A propeller motor that runs flooded in sea water needs a stop on the front end of its shaft, so that the rotor can't slide out backwards. The shaft is 5.99 mm across and stands 8 mm out of the front bearing, whose face is the datum. The bearing's inner ring is 8.2 mm across and turns with the shaft; its outer ring stands still, flush with it. Three screw heads, 5.6 mm across and 2.4 mm high, sit round the shaft on a radius of 12 mm. Forward thrust goes into another bearing. Here only the 0.15 kg rotor has to be held; allow 60 N for knocks. The stop must come off for service. 8,000 a year.

It sits in sea water against a stainless shaft, so I turn it from stainless 316 bar, which avoids a pair of unlike metals.

The bore is reamed to 6 mm. A short nose, 8.2 mm across and 0.8 mm high, touches only the bearing's inner ring; a flat face would rub on the outer ring that stands still.

The body is 14 mm across, which clears the screw heads by 2.2 mm, and 7 mm long, so the shaft shows 1 mm beyond it. One M3 set screw clamps it. The wall is 4 mm thick, the length of a standard M3 × 4 screw, which ends flush and catches nothing. Such a screw holds several hundred newtons along a 6 mm shaft, well over the 60 N. A snap ring would need a groove in the shaft and would leave end play; the collar is pushed up to the bearing and set there.

The part in CadQuery (millimetres):

```python
"""Collar. z runs aft along the shaft; the front bearing's face, the datum, is at z = 55, and the collar lies ahead of it."""

import cadquery as cq

M3 = 3.0
FLOOR_Z = 55
SHAFT_D = 6
RACE_D = 8.2
COLLAR_D, COLLAR_L = 14, 7
COLLAR_OUTSIDE = [(COLLAR_D / 2 - 0.3, FLOOR_Z - COLLAR_L), (COLLAR_D / 2, FLOOR_Z - COLLAR_L + 0.3), (COLLAR_D / 2, FLOOR_Z - 0.8), (RACE_D / 2, FLOOR_Z - 0.8), (RACE_D / 2, FLOOR_Z)]
SET_SCREW_Z = FLOOR_Z - 0.4 - COLLAR_L / 2

set_screw = cq.Workplane("YZ", origin=(0, 0, SET_SCREW_Z)).circle(M3 / 2).extrude(COLLAR_D)

collar = (
    cq.Workplane("XZ")
    .polyline([(SHAFT_D / 2, FLOOR_Z - COLLAR_L), *COLLAR_OUTSIDE, (SHAFT_D / 2, FLOOR_Z)])
    .close()
    .revolve(360, (0, 0), (0, 1))
    .cut(set_screw)
)

result = collar
```
